The back of a bench imaging cabinet needs a removable cover that also carries the exhaust fan, mains inlet and USB socket of an electronics bay, whose floor is 590 mm above the bench. With x from the centre and z up from the bench, the housing leaves an opening 304 mm wide from z = 20 to 700, is flat out to x = ±175 and has M4 threads at x = ±163, z = 50, 360 and 670, while an angle under the lid reaches down to z = 684 and has two more at x = ±60, z = 691. The fan is 80 mm square with screws at 71.5 mm centres, the inlet's body is 28 x 48 mm with M3 screws 40 apart, the USB socket has M3 screws 28 apart, nobody may reach the 230 V inside or be shocked by the cover, and the yearly number is 300.

Everything on this cover is bought and flat-mounted, and the housing and the lid's angle support it along three edges. So it is a plain sheet of 1.2 mm DC01 steel, laser-cut without a bend and powder coated. It weighs 0.35 x 0.68 x 9.4 = 2.2 kg.

It is 350 mm wide, as far as the housing is flat, and overlaps the opening by 23 mm at each side.

Fan, inlet and USB socket share one line at z = 642. The fan then ends at 682, 2 mm below the lid's angle, and starts 12 mm above the bay's floor.

The fan blows out through eleven slots 4 mm high with 2.5 mm webs between them. They give about 2,600 mm² of opening and keep fingers off the blades. Because the panel carries mains, a 4 mm hole takes an earth stud of its own. Paint is masked there, since it would insulate the contact.

The part in CadQuery (millimetres):

```python
"""Rear panel."""

import cadquery as cq

T = 1.2
M3_CLEAR = 3.4
M4_CLEAR = 4.5
X = 190
BACK = 380
CORNER = 15
FOOT_H = 12
BASE_T = 8
DECK = FOOT_H + BASE_T
TOP = 700
RETURN_X = 152
LID_LOCKS = [(s * 60, TOP - 9) for s in (-1, 1)]
REAR_SCREWS = [(s * (RETURN_X + 11), z) for s in (-1, 1) for z in (DECK + 30, (DECK + TOP) / 2, TOP - 30)]
BAY_Z = 642
FAN = 80
FAN_PITCH = 71.5
INLET_X = -105
USB_X = 105
EARTH_X = -62
FAN_SCREWS = [(i * FAN_PITCH / 2, BAY_Z + j * FAN_PITCH / 2) for i in (-1, 1) for j in (-1, 1)]
INLET_W, INLET_H, INLET_PITCH, USB_W, USB_PITCH = 28, 48, 40, 14, 28
INLET_SCREWS = [(INLET_X + s * INLET_PITCH / 2, BAY_Z) for s in (-1, 1)]
USB_SCREWS = [(USB_X + s * USB_PITCH / 2, BAY_Z) for s in (-1, 1)]


def upright(y):
    """The plane of x and z at y; it faces the front."""
    return cq.Workplane("XZ", origin=(0, y, 0))


def grille(d):
    """Slots in front of a fan."""
    rows = int((d / 2 - 4) / 6.5)
    slots = upright(BACK)
    for row in range(-rows, rows + 1):
        length = round(2 * ((d / 2 - 3) ** 2 - (6.5 * row) ** 2) ** 0.5)
        slots = slots.pushPoints([(0, BAY_Z + 6.5 * row)]).slot2D(length, 4)
    return slots.extrude(-T)


result = (
    upright(BACK)
    .pushPoints([(0, (DECK + TOP) / 2)])
    .rect(2 * (X - CORNER), TOP - DECK)
    .extrude(-T)
    .edges("|Y")
    .fillet(3)
    .cut(grille(FAN))
    .pushPoints([(INLET_X, BAY_Z)])
    .rect(INLET_W + 0.4, INLET_H + 0.4)
    .cutBlind(-T)
    .pushPoints([(USB_X, BAY_Z)])
    .rect(USB_W, USB_W)
    .cutBlind(-T)
    .pushPoints(REAR_SCREWS + LID_LOCKS)
    .circle(M4_CLEAR / 2)
    .cutBlind(-T)
    .pushPoints(FAN_SCREWS)
    .circle(5.2 / 2)
    .cutBlind(-T)
    .pushPoints(INLET_SCREWS + USB_SCREWS)
    .circle(M3_CLEAR / 2)
    .cutBlind(-T)
    .pushPoints([(EARTH_X, BAY_Z)])
    .circle(4 / 2)
    .cutBlind(-T)
)
```
